- Bearing for a hand-turned control shaft in a sheet-steel panel; 2 in each radio, 40,000 a year.
- Datum: the panel's rear face.
- The panel is 1.5 thick in one place and 3.0 in the other, with a 10.2 hole. A toothed washer 0.5 thick and a nut M10 x 0.75, 5 high, go on at the front.
- The shaft is 5.95 in diameter. Clips and hubs on it leave 10.0 free in front of the datum and 12.2 behind.
- Worst load: 30 N sideways on a knob, 65.5 in front of the datum.
- The shaft turns slowly by hand, dry or with a trace of grease, for the life of the set, and the knob must not wobble.

A slow steel shaft in a threaded sleeve calls for free-cutting brass, C360. I turn it from 14 mm hexagon bar, so the hexagon is there for a spanner without milling. Thread, shoulder and bore come from one chucking and run true to each other.

The thread is 10 long. The thick panel, washer and nut take 3 + 0.5 + 5 = 8.5 mm, so the nut is always full. The hexagon body behind the panel is 12 long, which fills the room and gives 22 mm of bearing.

That length matters. With a 6.00 bore the play is 0.05 mm, so the knob's front edge, 55.5 mm ahead, moves only about 0.15 mm either way. The 30 N push gives 30 x 55.5 / 22 = 76 N at the rear end and 106 N at the front, which brass carries easily. A 0.5 mm chamfer starts the nut.

The part in OpenSCAD (millimetres):

```openscad
// Bush.

$fn = 96;

SHAFT_D = 6;
BUSH_D = 10;
BUSH_THREAD = 10;
BUSH_BODY = 12;
BUSH_AF = 14;
CHAMFER = 0.5;

EPS = 0.01;

module body() {
    translate([0, 0, -BUSH_BODY])
        cylinder(d = BUSH_AF / cos(30), h = BUSH_BODY, $fn = 6);
}

module thread() {
    rotate_extrude()
        polygon([
            [0, -EPS],
            [BUSH_D / 2, -EPS],
            [BUSH_D / 2, BUSH_THREAD - CHAMFER],
            [BUSH_D / 2 - CHAMFER, BUSH_THREAD],
            [0, BUSH_THREAD]
        ]);
}

module bush() {
    difference() {
        union() {
            body();
            thread();
        }
        translate([0, 0, -BUSH_BODY - EPS])
            cylinder(d = SHAFT_D, h = BUSH_BODY + BUSH_THREAD + 2 * EPS);
    }
}

bush();
```
